This arm carries and drives the lower end of a curved robot door that turns 51° about a vertical shaft. Datum: shaft axis, arm's underside; x rearward, y right; angles run from straight ahead towards -y. The door opens towards -y. 4,000 a year.

- Shaft: 30 mm flange below, 8 mm pilot, M4 at (±8, ±8).
- Door: two bosses end at (-156, -24) and (-135, -84), facing rearward, with holes for 2.9 mm thread-forming screws 9 mm below datum.
- Upright bar, standing on the arm: two M5, 20 mm apart across the radius, 158 mm out, 56° from straight ahead.
- Lock bolt, 6 mm, at (-63, -59): clears the shut arm, blocks opening, up to 600 N.
- Two proximity switches below, 60 mm out, at 1° and 93°: one sees the arm shut, the other open.
- Rubber stop, 10 mm, at (4, -121), met just past 51°.
- Frame post, 20 mm square, at (48, -116), rising past the arm, which must clear it when open.
- A wall of 145 mm radius ends 1.5 mm below.

Drive torque reaches 5.7 N·m.

Everything but the door's screws lies in one plane, so the arm is a flat fan of 2 mm galvanised steel, laser-cut, with two tabs bent down.

The tabs are 14 mm wide and stand flat against the bosses. They drop outside the 145 mm wall, and the flat fan passes over it.

The edges do the switching. The front edge runs about 3 mm past the middle of the first switch when shut, and after 51° the rear edge runs as far past the middle of the second. The same rear edge stands 0.8 mm off the lock bolt, so a locked door moves about half a degree. The bolt is round and the edge straight, so they meet on a line 2 mm long, and at 600 N the edge yields there. Taking 200 MPa for the sheet's yield, it flattens over at most 600 / (200 x 2) = 1.5 mm, which is a dent 0.1 mm deep. The lock still holds.

An ear reaches out to the upright bar. Its inner side is cut back, so that the ear passes outside the rubber stop while the fan's edge meets it. It also stays about 9 mm clear of the frame post.

The hub has an 8.2 mm hole for the pilot and four for M4. A 30 mm hole saves weight in the middle.

The model, in build123d:

```python
"""Lower left door arm."""

import math
from build123d import *

SIDES = (-1, 1)  # left, right
CLEAR = {3: 3.4, 4: 4.5, 5: 5.5, 6: 6.6}  # clearance holes, ISO 273


def corners(x, y, about=(0, 0)):
    return [(about[0] + a * x, about[1] + b * y) for a in SIDES for b in SIDES]


def pair(x, y):
    return [(x, side * y) for side in SIDES]


HALF_L = 248
WALL = 3
TRAY_TOP = 274
TOP = 846
SHELL_GAP = 2  # seam below the robot's outer shell
BODY = ((14.8, TRAY_TOP + SHELL_GAP, 0), (41, 834, 36), (125, TOP, 60))
SHEET_T = 2
SHEET_R = 2
MODULE = 1.5
GEAR_TEETH = 45
PIVOT_X = -46
PIVOT_Y = MODULE * GEAR_TEETH / 2
LEAF_IN = 7
LEAF_R = HALF_L + PIVOT_X - LEAF_IN  # less the body's inset at that height
LEAF_BOSS_Y, LEAF_BOSS_Z, LEAF_BOSS_L = (58, 118), (458, 761), 11
ARM_Z, ARM_HUB, TAB_W, TAB_END, ARM_SCREWS, PIVOT_PIN = (467, 770), 16, 14, 4.3, corners(8, 8), (6, 16)
STILE, STILE_R, STILE_A, STILE_LEAN = (10, 30, ARM_Z[1] - ARM_Z[0] - SHEET_T), 153, 56, 2
STILE_SCREW_Y = 10
STILE_EAR = (7.5, 17.5)
EAR_R = 5
EAR_CROOKS = (-103, 79), (-83, 99)  # lower and upper arm: the lower one's ear passes outside the rubber stop, and both ears outside the frame post
SHAFT_PILOT = 8


def inset_at(rows, z):
    (i0, z0, _), (i1, z1, _) = rows[:2]
    return i0 + (i1 - i0) * (z - z0) / (z1 - z0)


def facing(at, way):
    """A place whose z points along way."""
    turns = {"+x": (0, 90, 0), "-x": (0, -90, 0), "+y": (-90, 0, 0), "-y": (90, 0, 0), "+z": (0, 0, 0), "-z": (180, 0, 0)}
    return Location(at, turns[way])


def leaf_boss_x(y, z):
    """Where a door leaf's boss ends and the arm's tab begins."""
    radius = LEAF_R - inset_at(BODY, z) - WALL
    return round(LEAF_BOSS_L + PIVOT_X - math.sqrt(radius**2 - (y - PIVOT_Y) ** 2))


def holes(*groups):
    """Circles for each (diameter, points). A tapped hole has its thread's major diameter."""
    return Sketch([Pos(*p) * Face(Wire.make_circle(d / 2)) for d, points in groups for p in points])


def bent_strip(points, t, r):
    """The section of a strip t thick, whose middle line runs through points, with bends of inner radius r."""
    with BuildSketch(mode=Mode.PRIVATE) as section:
        ways = [(Vector(b) - Vector(a)).normalized() for a, b in zip(points, points[1:])]
        lefts = [Vector(-w.Y, w.X) * t / 2 for w in ways]
        shifts = [lefts[0], *((a + b) / (1 + 4 * a.dot(b) / t**2) for a, b in zip(lefts, lefts[1:])), lefts[-1]]
        Polygon(*[Vector(p) - s for p, s in zip(points, shifts)], *[Vector(p) + s for p, s in zip(points, shifts)][::-1], align=None)
        for point, shift, a, b in zip(points[1:], shifts[1:], ways, ways[1:]):
            inward = shift * math.copysign(1, a.cross(b).Z)
            fillet(section.vertices().sort_by_distance(Vector(point) + inward)[0], r)
            fillet(section.vertices().sort_by_distance(Vector(point) - inward)[0], r + t)
    return Plane.XZ * section.sketch


STILE_SHIFT = STILE[2] / 2 * math.tan(math.radians(STILE_LEAN))


def on_ear(side, level, points):
    """Points about the middle of a stile's end, as seen from its door's pivot."""
    return [tuple((Rot(0, 0, -side * STILE_A) * Pos(x + SIDES[level] * STILE_SHIFT - STILE_R, y)).position)[:2] for x, y in points]


side = -1
level = 0

mid = SHEET_T / 2
hole_z = LEAF_BOSS_Z[level] - ARM_Z[level]
tabs = [(leaf_boss_x(y, LEAF_BOSS_Z[level]) - PIVOT_X, y - PIVOT_Y) for y in LEAF_BOSS_Y]
neck = 12
with BuildPart() as arm:
    with BuildSketch() as outline:
        roots = [(x + neck, y + k * TAB_W / 2) for x, y in tabs for k in (-1, 1)]
        ear = [*on_ear(1, level, [*pair(-STILE_EAR[0], STILE_EAR[1]), STILE_EAR]), EAR_CROOKS[level]]
        fan = [(x, side * y) for x, y in [(-2, 1 - ARM_HUB), *roots, *ear, (8, ARM_HUB - 4)]]
        Polygon(*fan[::-side], align=None)
        fillet([outline.vertices().sort_by_distance((x, side * y))[0] for x, y in ear], EAR_R)
        Circle(ARM_HUB)
        middle = [(sum(x for x, _ in tabs) * f / 2, side * sum(y for _, y in tabs) * f / 2) for f in (0.72,)]
        add(holes((30, middle), (CLEAR[5], on_ear(side, level, pair(0, STILE_SCREW_Y)))), mode=Mode.SUBTRACT)
        add(holes((PIVOT_PIN[0], [(0, 0)])) if level else holes((SHAFT_PILOT + 0.2, [(0, 0)]), (CLEAR[4], ARM_SCREWS)), mode=Mode.SUBTRACT)
    extrude(amount=SHEET_T)
    for x, y in tabs:
        extrude(Pos(x, side * y) * bent_strip([(neck, mid), (mid, mid), (mid, hole_z - TAB_END)], SHEET_T, SHEET_R), TAB_W / 2, both=True)
        with Locations(facing((x, side * y, hole_z), "-x")):
            Hole(CLEAR[3] / 2, SHEET_T + 1)

result = arm.part
```
